Behind the face of a delivery robot, a flat flange of 3 mm ABS leans back 7.5° and has to be held at each side to an upright 20 mm square aluminium post of the cargo frame. With the post's front face as datum, the back of the flange is 131 mm ahead at the height of the fixing, in line with the post, and an M4 screw comes forward through the post and stands out 9 mm. The shell's forming scatter must not strain the joint, a hand may push the face with 100 N, and with two in each robot 100 are needed a year.

This is a strut with one sloping end and one square end. The push gives almost no stress, so I sinter it in PA12, left natural because nobody sees it.

- **Body:** 16 mm wide and 30 mm high, which gives the flange a bonded face of about 480 mm². That end is cut at 7.5°, parallel to the flange.
- **Window:** a slot 90 × 18 mm leaves two chords 6 mm high. If one lug takes the whole 100 N, they see 100 / (2 × 16 × 6) = 0.5 MPa, so the material between them would do nothing.
- **Post end:** it butts squarely on the post, so a push on the face goes straight into the frame and not through the screw. A 5 mm hole, 11 mm deep, takes an 8 mm long M4 insert.
- **Scatter:** the lug is glued with the shell held by its outside in a jig, and a gap-filling adhesive takes up the variation of the formed wall. A lug that filled the whole 131 mm would leave it no room, and a flange thicker than 3 mm, or a lug sintered slightly long, would strain the joint. So the sloping end stops 1 mm short, measured square to the flange, which makes the lug 130 mm long at the screw. The jig holds it by its post end, so the adhesive takes up both errors: a flange 0.5 mm too thick and a lug 0.4 mm too long (0.3%) still leave 1 - 0.5 - 0.4 = 0.1 mm.

The part in build123d (millimetres):

```python
"""Face lug. Bonded behind the face's flange; it butts on a front post.

Drawn at the robot's x and z, with y counted from the post's middle: forward is -X and up is +Z. The post's front face is at x = -150 and the screw at z = 720.
"""

from math import cos, radians, sin
from build123d import *

WALL = 3  # formed shells and printed panels
LUG_BOND = 1  # room for gap-filling adhesive between flange and lug
FACE_X, FACE_Z, FACE_TILT = -281, 743, 7.5  # middle of the flange that carries the window, and its lean
FACE = Plane((FACE_X, 0, FACE_Z), x_dir=(0, -1, 0), z_dir=(-cos(radians(FACE_TILT)), 0, sin(radians(FACE_TILT))))
UP = (0, 0, 1)
AFT = (1, 0, 0)
INSERT_D = 5
INSERT_L = 8
POSTS_X = (-140, 110)
POST_W = 20
FACE_LUG = (16, 30)
FACE_LUG_Z = 720
ON_FOOT = (Align.CENTER, Align.CENTER, Align.MIN)


def at(x, y, z, way=UP):
    """A place whose z axis points this way: out of a hole, or toward a screw's head."""
    return Plane((x, y, z), z_dir=way).location


def block(x, y, z, mode=Mode.ADD):
    """A box between three pairs of limits."""
    with Locations((sum(x) / 2, sum(y) / 2, sum(z) / 2)):
        Box(abs(x[1] - x[0]), abs(y[1] - y[0]), abs(z[1] - z[0]), mode=mode)


def rod(d, low, high, mode=Mode.ADD):
    with Locations((0, 0, low)):
        Cylinder(d / 2, high - low, align=ON_FOOT, mode=mode)


def drill(places, d, depth):
    with Locations(*places):
        rod(d, -depth, 0, Mode.SUBTRACT)


FAR = 400  # beyond the skin

(width, height), x, z = FACE_LUG, POSTS_X[0] - POST_W / 2, FACE_LUG_Z
with BuildPart() as lug:
    block((-FAR, x), (-width / 2, width / 2), (z - height / 2, z + height / 2))
    split(bisect_by=FACE.offset(-WALL - LUG_BOND), keep=Keep.BOTTOM)
    with BuildSketch(Plane.XZ):
        with Locations((x - 65, z)):
            SlotOverall(90, height - 12)
    extrude(amount=width, both=True, mode=Mode.SUBTRACT)
    drill([at(x, 0, z, AFT)], INSERT_D, INSERT_L + 3)

result = lug.part
```
